This axle end drives a conveyor roller, and 60 are needed a year. It is welded into a steel tube of 60 mm outside and 54 mm inside diameter. All distances run outward from the tube's end face.

- Double chain sprocket: bore 25, hub 35.2 long, centred at 40, with a keyway for an 8 x 7 x 25 parallel key (round ends) and a set screw above it. It slides on from the free end and needs a stop on the tube side.
- Bearing: bore 25, centred at 121, its ring reaching 19.8 inward and 14.3 outward.

At start-up the sprocket passes 46 N m. On the worst roller its two chains pull with 1,350 N each, at right angles, 14 mm either side of the sprocket's centre.

Bending by the chains governs. Together they pull √2 x 1,350 = 1.9 kN. On a lever of 95 mm from the bearing this gives at most 180 N m. The 25 mm journal with its keyway has a section modulus of about 1,250 mm3, so the stress stays near 145 MPa, under half the yield of S355, which also welds well.

But the roller turns under this pull, so the bending reverses with every turn, and fatigue decides. Taken chain by chain, on levers of 95 and 67 mm, the moment is 157 N m, or 102 MPa in the full 25 mm section. The keyway's end raises this about 1.7 times, to 174 MPa, and turned S355 of this size lastingly bears some 190 MPa. The journal holds, but with only a tenth in hand at start-up.

I turn the stub in two set-ups and then mill the keyway, 8 wide, 4 deep and 25 long, centred at 40 mm under the hub.

A 53.8 mm plug, 20 mm long, centres it in the tube, and a 58 mm collar, 4 mm thick, leaves a step for the weld. A 32 mm shoulder ends at 22.4 mm, where the hub begins. Beyond it the journal keeps one diameter to its end at 141 mm, so sprocket and bearing both slide on from outside.

The corner at the foot of the 32 mm shoulder lies right beside the greatest moment, and has a radius of 1.2 mm. Left sharp, it would raise the 102 MPa about 2.5 times, to 255 MPa, and a fatigue crack would start there. A radius of 0.8 mm would still give about 1.85 times, or 189 MPa, with nothing in hand. With 1.2 mm it is about 1.7 times, or 174 MPa, the same as at the keyway's end.

I ask the sprocket's designer for a 1.5 mm chamfer on the bore on that side. It clears the radius, and the hub still seats on a ring 2 mm wide, from 28 to 32 mm in diameter.

The model, in CadQuery:

```python
"""Rear stub."""

import cadquery as cq

UP = (0, 0, 1)
RIGHT = (1, 0, 0)
SPROCKET_T = 7.2
SPROCKET_ROW = 14
SPROCKET_Y = 634
ROLLER_REAR = 594
JOURNAL = 25
STUB_END = 735
PLUG_D, PLUG_L, COLLAR_D, COLLAR_L, SHOULDER_D, LEAD_IN = 53.8, 20, 58, 4, 32, 1
SHOULDER_R = 1.2  # at the shoulder's foot, against fatigue; a chamfer of 1.5 in the sprocket's bore clears it
REAR_SHOULDER, REAR_STUB_L = SPROCKET_Y - SPROCKET_ROW - SPROCKET_T / 2 - ROLLER_REAR, STUB_END - ROLLER_REAR
KEY_W, KEY_H, KEY_L, KEY_DEEP = 8, 7, 25, 4  # DIN 6885 A


def half_section(*points):
    """A section of (radius, z) points, to be revolved about z."""
    return cq.Workplane("XZ").polyline(points).close()


def stub_outline(shoulder, length):
    """Plug, collar, shoulder and journal of a stub axle; z = 0 is the tube's end."""
    plug, collar, step, journal = PLUG_D / 2, COLLAR_D / 2, SHOULDER_D / 2, JOURNAL / 2
    return [(plug - LEAD_IN, -PLUG_L), (plug, LEAD_IN - PLUG_L), (plug, 0), (collar, 0), (collar, COLLAR_L), (step, COLLAR_L), (step, shoulder),
            (journal, shoulder), (journal, length - LEAD_IN), (journal - LEAD_IN, length)]


def key_seat(z):
    """The outline of a keyway on the +x side of a journal."""
    return cq.Workplane(cq.Plane((JOURNAL / 2 - KEY_DEEP, 0, z), UP, RIGHT)).slot2D(KEY_L, KEY_W)


shoulder_foot = cq.selectors.BoxSelector(
    (-JOURNAL / 2 - 1, -JOURNAL / 2 - 1, REAR_SHOULDER - 1),
    (JOURNAL / 2 + 1, JOURNAL / 2 + 1, REAR_SHOULDER + 1),
    boundingbox=True,
)

stub = (
    half_section((0, -PLUG_L), *stub_outline(REAR_SHOULDER, REAR_STUB_L), (0, REAR_STUB_L))
    .revolve(360, (0, 0, 0), (0, 1, 0))
    .edges(shoulder_foot)
    .fillet(SHOULDER_R)
    .cut(key_seat(SPROCKET_Y - ROLLER_REAR).extrude(KEY_H))
)

result = stub
```
